- Drives a toothed belt from a servo motor in a robot's elbow or forearm.
- Datum: the motor's mounting face. The 14 mm shaft has a 5 mm key, a shoulder at 4 mm and its end at 30 mm, with an M5 thread in it.
- The motor's pilot rises 3 mm round the shaft.
- Belt: round-tooth, 5 mm pitch, 9 mm wide, its middle 24.5 mm from the datum. The ratio asks for 24 teeth.
- A separate steel disc, 48 mm across, is held on the outer end by the shaft's screw and guides the belt there.
- Up to 3.8 N m and 6,000 rpm, reversing.
- The belt must go on sideways, with the pulley already on its shaft.
- Three motors per robot: 900 a year.

At 24 teeth the pitch radius is 19.1 mm, so 3.8 N m pulls the belt with 200 N. Aluminium bears that easily and keeps the inertia low. I turn the blank from 6061 bar, mill the grooves, broach the keyway and anodise it.

The outside is 37 mm, with grooves 2.2 mm deep. Left sharp, the grooves' outer edges would wear the belt at the roots of its teeth, so they are rounded to 0.4 mm before the piece is anodised. The toothed part runs from 19 to 30.2 mm, which leaves about 1 mm on each side of the belt. Only the rear flange, 44 mm across and 1.5 mm thick, belongs to the piece. The front stays open, so the cutter can enter there, and so can the belt before the disc goes on.

A 26 mm hub reaches back to the shaft's shoulder at 4 mm and clears the pilot by 1 mm. The front stands 0.2 mm past the shaft's end, so the screw clamps the pulley against the shoulder and not the disc against the shaft.

The part in build123d (millimetres):

```python
"""Motor pulley."""

import math
from typing import NamedTuple
from build123d import *

LEAD = 0.5  # chamfer at the bore's ends and on the hub's rear rim
BELT_PITCH = 5
BELT_LAND = 0.57
MOTOR_TEETH = 24
GROOVE_WIDTH, GROOVE_DEPTH = 3.2, 2.2
GROOVE_ROUND = 0.4  # on the grooves' outer edges, which meet the roots of the belt's teeth
PULLEY_BACK_Z = 17.5
PULLEY_TEETH_Z = (19, 30.2)
PULLEY_FLANGE_D = 48


class Servo(NamedTuple):
    size: float  # square flange
    flange: float
    pilot: float
    pilot_height: float
    pcd: float
    bolt: int
    shaft: float
    shaft_length: float
    key: float
    end_thread: int
    body: float
    cap: float
    cap_length: float
    plug: float  # the sockets' thread
    plug_out: float


J4_SERVO = Servo(80, 8, 70, 3, 90, 6, 14, 30, 5, 5, 124, 72, 34, 15, 12)
KEY_HEIGHT = {5: 2.3, 6: 2.8}  # DIN 6885: depth of the hub's keyway


def above(z, x=0, y=0):
    return Plane((x, y, z), x_dir=(1, 0, 0), z_dir=(0, 0, 1))


def outline(points, plane=Plane.XY):
    """A polygon; a third number rounds that corner."""
    with BuildSketch(plane) as shape:
        with BuildLine():
            Polyline(*[p[:2] for p in points], close=True)
        make_face()
        for p in points:
            if len(p) > 2 and p[2]:
                fillet(shape.vertices().sort_by_distance((p[0], p[1], 0))[0], p[2])
    return shape.sketch


def turn(profile, plane=Plane.XY, mode=Mode.ADD):
    """Revolves (radius, height) points about the plane's normal."""
    section = Plane(plane.origin, x_dir=plane.x_dir, z_dir=-plane.y_dir)
    revolve(outline(profile, section), axis=Axis(plane.origin, plane.z_dir), mode=mode)


def keyway(servo, z0, z1):
    with BuildSketch(above(z0)) as way:
        Rectangle(servo.shaft / 2 + KEY_HEIGHT[servo.key], servo.key, align=(Align.MIN, Align.CENTER))
    extrude(way.sketch, amount=z1 - z0, mode=Mode.SUBTRACT)


def pitch_r(teeth):
    return teeth * BELT_PITCH / (2 * math.pi)


def section(points):
    out = []
    for before, p, after in zip([points[-1], *points], points, [*points[1:], points[0]]):
        if len(p) == 2:
            out.append(p)
            continue
        for q in (before, after):
            share = p[2] / math.dist(p[:2], q[:2])
            out.append((p[0] + (q[0] - p[0]) * share, p[1] + (q[1] - p[1]) * share))
    return out


def pulley_r(teeth):
    return round(pitch_r(teeth) - BELT_LAND, 1)


def belt_grooves(teeth, z0, z1):
    with BuildSketch(above(z0)) as grooves:
        with PolarLocations(pulley_r(teeth) - GROOVE_DEPTH + 3, teeth):
            SlotOverall(6, GROOVE_WIDTH)
    extrude(grooves.sketch, amount=z1 - z0, dir=(0, 0, 1), mode=Mode.SUBTRACT)


PULLEY_HUB_Z = J4_SERVO.pilot_height + 1


def motor_pulley_section():
    bore, r, flange, (low, high) = J4_SERVO.shaft / 2, pulley_r(MOTOR_TEETH), PULLEY_FLANGE_D / 2 - 2, PULLEY_TEETH_Z
    return section([(bore, PULLEY_HUB_Z, LEAD), (13, PULLEY_HUB_Z, LEAD), (13, PULLEY_BACK_Z), (flange, PULLEY_BACK_Z), (flange, low), (r, low), (r, high), (bore, high, LEAD)])


with BuildPart() as pulley:
    turn(motor_pulley_section())
    belt_grooves(MOTOR_TEETH, *PULLEY_TEETH_Z)
    groove_edges = [e for e in pulley.edges().filter_by(Axis.Z) if abs(math.hypot(e.center().X, e.center().Y) - pulley_r(MOTOR_TEETH)) < 0.01]
    fillet(groove_edges, GROOVE_ROUND)
    keyway(J4_SERVO, PULLEY_HUB_Z, PULLEY_TEETH_Z[1])

result = pulley.part
```
